Design the rotating housing of a drone's outrunner motor. It carries the magnets round the stator and passes the torque to a propeller below. Speed reaches 5,000 rpm, torque 1.3 N m and lift 44 N.

All heights are from the face that meets the propeller's adapter, upward.
- Magnet ring: 65.4 mm outside, 10 mm high, from 6 to 16 mm, bonded in. It runs 0.3 mm from the stator.
- Windings reach down to 4.5 mm.
- The fixed bearing hub, 20 mm across, reaches down to 4 mm.
- Shaft: 8.03 mm, pressed in from above; its 10.4 mm collar rests at 3.4 mm.
- A fixed skirt, 68 mm across, ends at 19 mm.
- Adapter: a 14 mm bore for centring, and two M3 screws 23 mm apart. It is a 32 mm disc with two arms, 14 mm wide, that reach 24 mm from the axis at right angles to the line of the screws.

The windings need cooling air. Rain and dust are normal. 16,000 a year.

An air gap of 0.3 mm decides how this is made: the rim, the magnet seat and the shaft's bore are turned from 6061-T6 in one chucking, so they share one axis. Vents and threads follow on the mill.

The outside is 68 mm, flush with the skirt, and the rim ends at 18.5 mm, 0.5 mm below it. The magnets sit on a step at 6 mm inside a 1.3 mm wall. Three shallow ring grooves lie below that step, so they don't thin the wall round the magnets.

The back is 3.4 mm thick, 0.6 mm clear of the fixed bearing hub and 1.1 mm clear of the windings. A hub of 13.94 mm goes 4 mm further down and centres the adapter. With it the press fit on the shaft is 7.4 mm long. Lift goes from the back straight into the shaft's collar.

Six 16 mm vents on a 42 mm circle let air through to the windings. They leave spokes 5 mm wide, and 1.3 N m at 21 mm radius is only 10 N on each. The adapter's arms cover over half of two vents, and its disc covers the inner edges of the other four, so about three quarters of the vents' area stays open.

The model, in CadQuery:

```python
"""Motor bell. z points up, and the face that meets the adapter, from which the brief counts heights, is at z = -50."""

import math
import cadquery as cq


def polar(radius, angle):
    return radius * math.cos(math.radians(angle)), radius * math.sin(math.radians(angle))


MOTOR_D, BELL_TOP, BELL_Z, BELL_GROOVES = 68, -31.5, -50, (-44.4, -46.2, -48)
HUB_END = -46
STATOR_Z = -43.5
YOKE_D = 65.4
SHAFT_D = 8
BELL_VENTS = [polar(21, 60 * k) for k in range(6)]
ADAPTER_SCREWS = [(0, 11.5), (0, -11.5)]


def level(z):
    """Workplane in x and y, facing up."""
    return cq.Workplane("XY", origin=(0, 0, z))


BELL_BOSS, BELL_HUB_D, BELL_HUB_END = HUB_END - 0.6, 14, BELL_Z - 4


def bell_profile():
    r, bore, hub = MOTOR_D / 2, SHAFT_D / 2, BELL_HUB_D / 2 - 0.03
    return [(hub, BELL_Z), (r - 0.8, BELL_Z), (r, BELL_Z + 0.8), (r, BELL_TOP), (YOKE_D / 2 + 0.3, BELL_TOP), (YOKE_D / 2 + 0.02, BELL_TOP - 0.3), (YOKE_D / 2 + 0.02, STATOR_Z - 0.5),
            (r - 2.4, STATOR_Z - 0.5), (r - 2.4, BELL_BOSS), (bore, BELL_BOSS), (bore, BELL_HUB_END), (hub - 0.4, BELL_HUB_END), (hub, BELL_HUB_END + 0.4)]


bell = cq.Workplane("XZ").polyline(bell_profile()).close().revolve(360, (0, 0), (0, 1))
for z in BELL_GROOVES:
    bell = bell.cut(level(z - 0.8).circle((MOTOR_D + 1) / 2).circle((MOTOR_D - 1.2) / 2).extrude(0.8))
bell = bell.cut(level(BELL_Z).pushPoints(BELL_VENTS).circle(16 / 2).extrude(4))
bell = bell.cut(level(BELL_Z).pushPoints(ADAPTER_SCREWS).circle(3 / 2).extrude(4))

result = bell
```
